A motor's rear ball bearing fixes its shaft lengthwise. This part clamps the bearing's outer ring in the end shield. Datum: the bearing's inner side face; distances run into the motor.

- Bearing: 62 mm outside; its outer ring is flat from about 53 mm outward.
- Shield: recess 82.16 mm across. Its floor lies 0.1 to 0.7 mm behind the datum, depending on a shim.
- Four M4 x 30 screws come through the shield from outside, on a 36.5 mm radius at 45°, and end about 8 mm past the datum. Nobody can hold a nut there.
- A 4 mm dowel stands in the recess, 36.5 mm below the axis.
- A brake body begins 8.7 to 9.3 mm past the datum, depending on the same shim; its recess is 84 mm across. The shaft is 35 mm across.
- Load: 420 N away from the shield when the motor hangs shaft down.
- 3,000 a year.

The cap bridges a gap of up to 0.7 mm between bearing and shield, so its screws bend it a little, and it must hold their threads. Steel does both within 8.7 mm of room. C45 bar, turned and parted off, suits a plain ring.

It is 8 mm thick, which gives the M4 screws two diameters of thread and leaves at least 0.7 mm to the brake. The 82 mm outside centres in the recess with 0.16 mm of play. The 52 mm bore covers the whole flat of the outer ring and stays well clear of the shaft.

A 4.3 mm hole drops over the dowel, so the threads line up with screws that come from the far side. The circular edges are chamfered 0.5 mm, so the cap enters its recess easily.

The part in CadQuery (millimetres):

```python
"""Bearing cap."""

from math import cos, radians, sin
import cadquery as cq

LEAD = 0.5  # lead-in chamfer
DOWEL_HOLE = 4.3
CAP_D = 82
CAP_BORE = 52
CAP_T = 8
CAP_SCREW_R = 36.5
CAP_M = 4


def polar(r, angle):
    return r * cos(radians(angle)), r * sin(radians(angle))


def square(r, first=45):
    """Four places on a circle."""
    return [polar(r, first + 90 * k) for k in range(4)]


CAP_SCREWS = square(CAP_SCREW_R)
CAP_DOWEL = (0, -CAP_SCREW_R)

cap = (
    cq.Workplane("XY")
    .circle(CAP_D / 2)
    .circle(CAP_BORE / 2)
    .extrude(CAP_T)
    .faces("|Z")
    .edges()
    .chamfer(LEAD)
)
cap = (
    cap.faces(">Z")
    .workplane(origin=(0, 0, CAP_T))
    .pushPoints(CAP_SCREWS)
    .hole(CAP_M)
)
cap = (
    cap.faces(">Z")
    .workplane(origin=(0, 0, CAP_T))
    .pushPoints([CAP_DOWEL])
    .hole(DOWEL_HOLE)
)

result = cap
```
